Robot fingertips of hard nylon slip on a wet glass. Each fingertip and thumb tip needs a grip surface, ten on a robot and 600 a year.

It is bonded to a flat on the tip. Each flat starts at a step 16 from the end of the finger or thumb, and runs out in the rounded tip; the shortest, on the thumb, is 13.4 long. The narrowest, on the long fingers, is 10.5 wide at the step; 6.5 from the finger's end it is still 9 wide, and beyond that it is rounded off with the tip. The flat lies 5 from the finger's axis, while the finger's round surface beside it lies about 7 from that axis. At the step the nylon stands 2.3 above the flat, and 2.8 on the little fingers.

The pad presses on cups up to 80 mm across with at most 45 N. It meets water, drinks, skin grease and cleaning wipes. One shape for all ten, please.

Grip on wet, greasy glass calls for a soft rubber that grease doesn't swell. Nitrile sheet does that, and a flat pad can be laser-cut from it without a mould.

The sheet is 3 thick. On the flat, that brings the pad's face to 8 from the finger's axis, about 1 above the round surface beside it. At the step the face stands 0.7 above the nylon, and 0.2 on the little fingers. A sheet 2 thick would be level with the round surface, but 0.8 below the little finger's step. A cup of 80 that touches the middle of the pad, 6.5 from the step, falls away only 0.5 there, so it would rest on the hard nylon and could slip. With 3, the same cup clears that step by 0.7, which leaves room for the rubber to give.

The outline is 12 by 8. The width of 8 stays inside the flat where it is 9 wide, and the length of 12 leaves room at the step and at the tip. Corners of radius 3 follow the rounded end, and leave no sharp corner to start peeling. The outline is the same both ways round, so it can't be bonded on backwards.

The area is about 88 mm², so 45 N presses with 0.51 MPa, which soft rubber bears easily.

CAD program (build123d, mm):

```python
"""Finger pad."""

from build123d import *

def outline(points, radii=0):
    """A polygon with rounded corners: one radius for all, or one for each."""
    radii = radii if isinstance(radii, (list, tuple)) else [radii] * len(points)
    turning = sum(a[0] * b[1] - a[1] * b[0] for a, b in zip(points, [*points[1:], points[0]]))
    with BuildSketch() as s:
        Polygon(*(points if turning > 0 else points[::-1]), align=None)
        for point, r in zip(points, radii):
            if r:
                fillet(s.vertices().sort_by_distance((*point, 0))[0], r)
    return s.sketch


def rect(u0, u1, v0, v1, r=0):
    return outline([(u0, v0), (u1, v0), (u1, v1), (u0, v1)], r)


def pad(sketch, axis, a, b, mode=Mode.ADD):
    """Extrudes a sketch along an axis from a to b. Its coordinates are (y, z), (x, z) or (x, y)."""
    a, b = sorted((a, b))
    plane = {"x": Plane.YZ.offset(a), "y": Plane.XZ.offset(-b), "z": Plane.XY.offset(a)}[axis]
    return extrude(plane * sketch, amount=b - a, dir=plane.z_dir, mode=mode)


with BuildPart() as p:
    pad(rect(-6, 6, -4, 4, 3), "z", 0, 3)

result = p.part
```
